- Role: covers the screw in a mower's cutting-height knob and points to the chosen height.
- Datum: the knob's axis and its flat top face; depths go down from there, mm.
- Knob: a round bore of 25.2, 5 deep. Two windows in the bore's wall, opposite each other and square to the pointer, are 8.2 wide and lie 3.4 to 4.9 deep.
- A grip wing, 8.7 wide, crosses the top face and reaches 25.9 from the axis. The scale's ticks begin at radius 31. They span the 270 degrees that the knob turns from stop to stop, for 30 mm of cutting height.
- Screw head: 8 in diameter, its top 1.5 deep.
- Hatch: stays at least 7 above the top face.
- It must push on by hand and come off again with a small screwdriver through the windows.
- Fingers, damp, some sun while the hatch is open. 60,000 a year.

The windows call for a snap fit, and the bore is only 5 mm deep, so the hooks are short. Each is about 1 mm thick and bends 0.4 mm over 3.6 mm on its way in, which strains it by roughly 5 per cent. Polypropylene takes that, where a stiffer styrene plastic could crack. So the cap is moulded in PP, in orange, to be seen against the dark knob.

The two hooks are 8 mm wide and fit the windows closely, which keeps the pointer in line with the wing. It doesn't settle which way the pointer faces: the windows are alike, so the cap also clicks in turned half round, and then shows a height that is 20 mm out or, in the middle third of the knob's turn, points into the scale's gap. So the cap waits until the mower's housing is closed, since the knob's stops turn with it before that. Then the knob is turned to one of its stops, and the cap is pushed on with its pointer at the tick that ends the scale there; the wrong way round, it would point to a tick further in. The hooks' barbs catch with 0.2 mm of room above them, so that scatter between mouldings doesn't keep one from clicking in.

The visible part is a disc 30 mm across and 2.5 mm thick. It covers the bore and stays well under the hatch. An 8 mm wide pointer runs along the wing to radius 25.5, close to the ticks. The upper edge is rounded by 0.8 mm for the fingers.

The part in FreeCAD (millimetres):

```python
"""Knob cap. z runs up the knob's axis, the knob's top face lies at z = 205, and the pointer runs along +x."""

import math
import FreeCAD as App
import Part
from FreeCAD import Vector

THIN = 2.5
DRAFT = 1
KNOB_FLOOR = 197
KNOB_TOP = 205
KNOB_R, KNOB_CAP_R, KNOB_BORE_R = 27, 15, 12.6
KNOB_HOOK, KNOB_BARB, KNOB_CATCH_Z = 8, 0.4, KNOB_FLOOR + 4.4


def block(x0, x1, y0, y1, root, tip, draft=0.0):
    """A block drawn from height root to height tip; its x sides narrow by the draft on the way."""
    inset = abs(tip - root) * math.tan(math.radians(draft))
    points = [(x0, root), (x1, root), (x1 - inset, tip), (x0 + inset, tip), (x0, root)]
    face = Part.Face(Part.makePolygon([Vector(x, y0, z) for x, z in points]))
    return face.extrude(Vector(0, y1 - y0, 0))


def turned(profile):
    """The solid of revolution about z of a profile of (r, z)."""
    points = [Vector(r, 0, z) for r, z in profile]
    face = Part.Face(Part.makePolygon(points + points[:1]))
    return face.revolve(Vector(0, 0, 0), Vector(0, 0, 1), 360)


def at(x, y):
    """A point on the knob's top face."""
    return Vector(x, y, KNOB_TOP)


# The round cap and its pointer, with round inner corners where they meet
half = 8 / 2
corner = 3
end_x = KNOB_R / 2 + 2 + (KNOB_R - 7) / 2 - half
corner_y = half + corner
corner_x = math.sqrt((KNOB_CAP_R + corner) ** 2 - corner_y ** 2)
angle = math.atan2(corner_y, corner_x)
rim_x, rim_y = KNOB_CAP_R * math.cos(angle), KNOB_CAP_R * math.sin(angle)
middle = angle / 2 + 5 * math.pi / 4
mid_x, mid_y = corner_x + corner * math.cos(middle), corner_y + corner * math.sin(middle)

outline = [
    Part.Arc(at(end_x, -half), at(end_x + half, 0), at(end_x, half)),
    Part.LineSegment(at(end_x, half), at(corner_x, half)),
    Part.Arc(at(corner_x, half), at(mid_x, mid_y), at(rim_x, rim_y)),
    Part.Arc(at(rim_x, rim_y), at(-KNOB_CAP_R, 0), at(rim_x, -rim_y)),
    Part.Arc(at(rim_x, -rim_y), at(mid_x, -mid_y), at(corner_x, -half)),
    Part.LineSegment(at(corner_x, -half), at(end_x, -half)),
]
face = Part.Face(Part.Wire([curve.toShape() for curve in outline]))
cap = face.extrude(Vector(0, 0, THIN))
cap = cap.makeFillet(0.8, [e for e in cap.Edges if e.CenterOfMass.z > KNOB_TOP + THIN - 0.01])

r, z, barb = KNOB_BORE_R - 0.1, KNOB_CATCH_Z, KNOB_BORE_R + KNOB_BARB
hook = turned([(r - 1, KNOB_TOP), (r - 0.9, z - 1.1), (r, z - 1.1), (barb, z - 0.25), (barb, z), (r, z), (r + 0.05, KNOB_TOP)])
hooks = hook.common(block(-KNOB_HOOK / 2, KNOB_HOOK / 2, -20, 20, KNOB_TOP, z - 2, DRAFT))

result = cap.fuse(hooks.Solids).removeSplitter()
Part.show(result)
```
